A street sweeper robot needs a guard round the low front of its body, against stones and boots; 150 a year. The datum is the centre line at road level, under the front faces of two frame tubes. These have M6 threads 97.5 mm to each side, 225 mm up. Side plates 280 mm out have screw holes 187 mm back and 200 mm up; side covers carry on at 298 mm, 221 mm back. Two horizontal steel plates join it on top, at 315 mm. Two frame arms, 90 mm wide over both, project forward and reach down to 139 mm, and the guard must go on over them from the front. Cable bundles pass at 262 mm height, 70 mm left and 126 mm right. Behind it a suction nozzle's skid reaches 270 mm to the right with its screw heads, 267 mm with its plate, and rises to 158 mm; raised, it begins 36 mm back.

It takes blows but no driving load, so I want a tough, plain shell: 3 mm S235, laser cut flat and bent four times into a bow, 210 mm high from 105 mm above the road.

The arms decide the middle. A window 94 mm wide, open at the top and starting at 134 mm, lets the guard slide on past them with 2 mm at each side. That leaves only a strip 29 mm high to join the halves, so each half has its own fixing: a screw to its frame tube, and a tapped post welded inside that reaches the side plate.

From the slanted corners rearward the lower edge is cut up to 178 mm. The raised skid then has 20 mm above it all along, where the sheet would otherwise stand close to it. For this the cut's front corner has a radius of only 10 mm: one of 50 mm would leave the sheet's edge at about 155 mm by the skid's front end, below the skid's top and only 2 mm beside it, so the skid could catch. Two 30 mm holes take grommets for the cables. The edges are broken before coating.

The model, in build123d:

```python
"""Front skirt. x: to the left, y: rearward, z: up from the road. The brief's datum is at y = -1177."""

import math
from build123d import *

Z = Vector(0, 0, 1)
CUT = Mode.SUBTRACT
CLEAR = {3: 3.4, 4: 4.5, 5: 5.5, 6: 6.6, 8: 9, 10: 11}  # ISO 273 clearance holes
SEAM = 1
SKIRT_X = 298
SEAM_Y = -957
TUBE = (40, 3)
RAIL_Z = 255
RAIL_TOP = RAIL_Z + TUBE[0] / 2
CROSS_TOP = RAIL_TOP + TUBE[0]
FORK_IN, FORK_T = 39, 6
FORK_OUT = FORK_IN + FORK_T
BOW = [(SKIRT_X, SEAM_Y - SEAM), (SKIRT_X, -1040, 60), (262, -1180, 30)]  # the front skirt's left half, in plan
BOW_LOW, BOW_T = 105, 3
HEAD_LEADS = [(70, 262), (-126, 262)]  # where the leads to the brushes leave the skirt
TOW_AT = (-1162, 225)
TOW_LENGTH = 105


def side(x):
    """A sketch plane for (y, z), facing left."""
    return Plane.YZ.offset(x)


def front(y):
    """A sketch plane for (x, z), facing forward."""
    return Plane.XZ.offset(-y)


def level(z):
    return Plane.XY.offset(z)


def rect(u0, u1, v0, v1, r=0):
    return [(u0, v0, r), (u1, v0, r), (u1, v1, r), (u0, v1, r)]


def shifted(corners, inset, closed=True):
    """The corners moved to the left of their run by inset (or one for each side), with their radii changed to suit."""
    out, spots = [], [Vector(*c[:2]) for c in corners]
    for k, (c, p) in enumerate(zip(corners, spots)):
        a, b = (p - spots[k - 1]).normalized(), (spots[(k + 1) % len(spots)] - p).normalized()
        if not closed:
            a, b = (b if k == 0 else a), (a if k == len(spots) - 1 else b)
        before, after = (inset[k - 1], inset[k]) if isinstance(inset, list) else (inset, inset)
        q = p + ((b * before - a * after) / a.cross(b).Z if before != after else Z.cross(a + b) * (after / (1 + a.dot(b))))
        r = c[2] if len(c) > 2 else 0
        out.append((q.X, q.Y, r and max(r - math.copysign(1, a.cross(b).Z) * (before + after) / 2, 0.2)))
    return out


def run_of(corners, closed=True):
    """Lines and tangent arcs through the corners."""
    spots, ends, edges = [Vector(*c[:2]) for c in corners], [], []
    for k, (c, p) in enumerate(zip(corners, spots)):
        r = c[2] if len(c) > 2 and (closed or 0 < k < len(spots) - 1) else 0
        a, b = (spots[k - 1] - p).normalized(), (spots[(k + 1) % len(spots)] - p).normalized()
        half = math.radians(a.get_angle(b)) / 2
        ends.append((p + a * (r / math.tan(half)), p + (a + b).normalized() * (r / math.sin(half) - r), p + b * (r / math.tan(half))) if r else (p, None, p))
    for k, (start, middle, end) in enumerate(ends):
        if middle is not None:
            edges.append(Edge.make_three_point_arc(start, middle, end))
        following = ends[(k + 1) % len(ends)][0]
        if (closed or k < len(ends) - 1) and (following - end).length > 1e-6:
            edges.append(Edge.make_line(end, following))
    return Wire(edges)


def outline(corners, inset=0):
    """A face from its corners."""
    turn = sum(a[0] * b[1] - a[1] * b[0] for a, b in zip(corners, [*corners[1:], corners[0]]))
    return Face(run_of(shifted(corners if turn > 0 else corners[::-1], inset)))


def strip(corners, t):
    """The section of bent sheet: the corners are its right-hand face, and t lies to their left."""
    return [*corners, *shifted(corners, t, closed=False)[::-1]]


def prism(face, plane, depth, mode=Mode.ADD):
    """Extrudes an outline from a plane."""
    extrude(plane * (outline(face) if isinstance(face, list) else face), amount=abs(depth), dir=plane.z_dir * math.copysign(1, depth), mode=mode)


def holes(plane, spots, d, depth):
    """A pattern of holes from a plane, along its normal or, with a negative depth, against it."""
    add([Solid.make_cylinder(d / 2, abs(depth), Plane(plane.from_local_coords((u, v, min(depth, 0))), z_dir=plane.z_dir)) for u, v in spots], mode=CUT)


BOW_PLAN = [*BOW, *[(-c[0], *c[1:]) for c in BOW[::-1]]]
BOW_SCREWS = [(s * (FORK_OUT + TOW_LENGTH / 2), TOW_AT[1]) for s in (1, -1)]

with BuildPart() as p:
    prism(strip(BOW_PLAN[::-1], BOW_T), level(BOW_LOW), CROSS_TOP - BOW_LOW)
    prism(rect(-FORK_OUT - 2, FORK_OUT + 2, 134, 340, 6), front(-1170), 20, CUT)
    holes(front(-1170), HEAD_LEADS, 30, 20)
    holes(front(-1170), BOW_SCREWS, CLEAR[6], 20)
    corner, ahead = Vector(*BOW[2][:2]), (Vector(*BOW[1][:2]) - Vector(*BOW[2][:2])).normalized()
    for s in (-1, 1):
        facet = Plane((s * corner.X, corner.Y, 0), x_dir=(s * ahead.X, ahead.Y, 0), z_dir=(ahead.Y, -s * ahead.X, 0)).offset(-10)
        prism([(32, 90), (32, 178, 10), (130, 178), (130, 90)], facet, 20, CUT)  # a larger radius would bring the sheet nearer to the raised skid's front end
        prism(rect(-1060, -940, 90, 178), side(s * 280), s * 30, CUT)

result = p.part
```
